To move a 53 kg trailer jack, the user pulls it back onto its wheels by a fixed handle. Design that handle.

It is welded to the jack's column, a steel tube of 114.3 mm outside diameter. Take as origin the point on the column's wall 468 mm above the floor, where the handle's centre line starts. The end of the handle should come 250 to 320 mm out from the wall and 350 to 400 mm up, where a standing person reaches it. A 6 mm web will be welded in the angle above the root.

The bought soft grip fits a 28.6 mm (1 1/8 in) round, covers 97 mm and closes over the end. An operating lever swings overhead, its underside 427 mm above the origin, so keep below that.

Someone will lift the whole jack by the grip: allow 520 N square to the handle. Outdoor use, 2,000 a year.

The grip fixes the outside at 28.6 mm, and a stock S355 tube with a 3 mm wall needs no turned end. A straight tube at 53 degrees, 482 mm long, ends 290 mm out and 385 mm up, within the reach asked for. Being straight, it needs no bending.

With 520 N at the middle of the grip, 435 mm from the wall, the root sees 226 N·m. The tube's section modulus is 1,401 mm³, so that is 161 MPa even without help from the web.

The lower end is milled to a saddle of 57.15 mm radius, the column's own. An end sawn flat would leave a gap of up to 1.8 mm at the sides to fill with weld. The top end stays square for the grip to seat on.

CAD program (CadQuery, mm):

```python
"""Handle. Along x from the column's wall, where it is coped to the pipe."""

import cadquery as cq

COLUMN_D = 114.3
HANDLE_ANGLE = 53
HANDLE_L = 482
TUBE_D, TUBE_WALL = 28.6, 3  # 1 1/8 in tube, the bore of a standard grip
COLUMN_R = COLUMN_D / 2

column = (
    cq.Workplane("XY")
    .circle(COLUMN_R)
    .extrude(2 * TUBE_D, both=True)
    .rotate((0, 0, 0), (0, 0, 1), 180)
    .translate((-COLUMN_R, 0, 0))
    .rotate((0, 0, 0), (0, 1, 0), HANDLE_ANGLE)
)

handle = (
    cq.Workplane("YZ")
    .workplane(offset=-TUBE_D)
    .circle(TUBE_D / 2)
    .circle(TUBE_D / 2 - TUBE_WALL)
    .extrude(HANDLE_L + TUBE_D)
    .cut(column)
)

result = handle
```
